Design the fixed half of a roller door's right-hand guide post; a removable cover forms the other half. Datum: floor, passage edge x = 0, wall face y = 0, outward negative.

- Wall threads M8 at x 76, z 300, 800, 1300, 1805.
- Curtain plane y = -38. Its sliding heads are 70 thick and must not leave through a 32 slot at x = 0.
- The cover's outer side has its inner face at x = 98.5. Its 4.2 tapping screws sit at y -61, z 150, 750, 1350, 2000.
- The door head's 6 mm plate stands inside, outer face at x = 97, with M8 threads at y -26, z 2070, 2130.
- A clip-on brush needs a free edge beside the slot up to z 2110; above it a guide has screws at y -14, z 2120, 2140.
- Crank clips outside: 2.9 screws at y -14, z 1180, 1280.
- Load: 300 N from the head, at y -84; 450 N from a stop. Wiped with isopropanol. 240 a year.

All these duties fit in one open section of 1.5 mm 304, 2150 high. The back lies on the wall and takes the M8 bolts. The outer side, 71 deep, carries the head plate and the cover's screws. A 22 return at the passage edge forms one jaw of the slot: from y = -22 the 32 opening is centred on the curtain. A 70 head has 1.5 mm to the back and cannot pass the slot.

The return's plain edge takes the brush clip. Leaving the front open lets the brushes be changed without taking down the door.

Head and stop together press with 750 N on some 265 mm² at a bolt hole, about 3 MPa. The head's overhang, 300 x 84 = 25 N·m, adds some 12 MPa of bending, so stiffness and handling set the thickness. All holes are laser-cut in the flat: 9 for M8, 4.5 for the guide, 3.3 and 2.3 as pilots for tapping screws.

The part in FreeCAD (millimetres):

```python
"""Right post."""

import math

import FreeCAD as App
import Part
from FreeCAD import Vector

THICK_SHEET = 1.5
POST_W = 100
POST_D = 76
POST_H = 2150
POST_RETURN = 22
POST_BEND = 3
POST_BOLT_X, POST_BOLT_Z, POST_SCREW_Z = 76, (300, 800, 1300, 1805), (150, 750, 1350, 2000)
POST_SIDE, POST_SCREW_Y = POST_W - THICK_SHEET, 15 - POST_D
BRUSH_L = 2110
FUNNEL_SCREWS = [(24, 10), (24, 30)]
TAIL_Y = -26
TAIL_SCREW_Z = (2070, 2130)
CRANK_Y = -14
CRANK_CLIP_Z = (1180, 1280)
CLEAR = {3: 3.4, 4: 4.5, 5: 5.5, 6: 6.6, 8: 9, 10: 11}
PILOT = {2.9: 2.3, 4.2: 3.3}  # for tapping screws
X, Y, Z = Vector(1, 0, 0), Vector(0, 1, 0), Vector(0, 0, 1)


def holes(d, places, way, reach=4):
    """Holes that reach so far to both sides of their places."""
    return [Part.makeCylinder(d / 2, 2 * reach, p - way * reach, way) for p in places]


def rounded(corners):
    """A closed face from (x, y, radius) of its square corners."""
    points = [Vector(x, y, 0) for x, y, r in corners]
    starts, middles, ends = [], [], []
    for k, (x, y, r) in enumerate(corners):
        p = points[k]
        u = (points[k - 1] - p).normalize()
        v = (points[(k + 1) % len(points)] - p).normalize()
        starts.append(p + u * r)
        middles.append(p + (u + v) * (r * (1 - math.sqrt(0.5))))
        ends.append(p + v * r)
    edges = []
    for k, (x, y, r) in enumerate(corners):
        if r:
            edges.append(Part.Arc(starts[k], middles[k], ends[k]).toShape())
        edges.append(Part.LineSegment(ends[k], starts[(k + 1) % len(corners)]).toShape())
    return Part.Face(Part.Wire(edges))


def on_side(y, rows):
    return [Vector(POST_SIDE, y, z) for z in rows]


t = THICK_SHEET
section = rounded([
    (POST_SIDE, 5 - POST_D, 0),
    (POST_SIDE, 0, POST_BEND + t),
    (0, 0, POST_BEND + t),
    (0, -POST_RETURN, 0),
    (t, -POST_RETURN, 0),
    (t, -t, POST_BEND),
    (POST_SIDE - t, -t, POST_BEND),
    (POST_SIDE - t, 5 - POST_D, 0),
])
post = section.extrude(Z * POST_H)

funnel_screws = [Vector(0, y - POST_D / 2, BRUSH_L + z) for y, z in FUNNEL_SCREWS]

post_holes = (
    holes(CLEAR[8], [Vector(POST_BOLT_X, 0, z) for z in POST_BOLT_Z], Y)
    + holes(CLEAR[8], on_side(TAIL_Y, TAIL_SCREW_Z), X)
    + holes(PILOT[4.2], on_side(POST_SCREW_Y, POST_SCREW_Z), X)
    + holes(CLEAR[4], funnel_screws, X)
    + holes(PILOT[2.9], on_side(CRANK_Y, CRANK_CLIP_Z), X)
)

result = post.cut(post_holes)
Part.show(result)
```
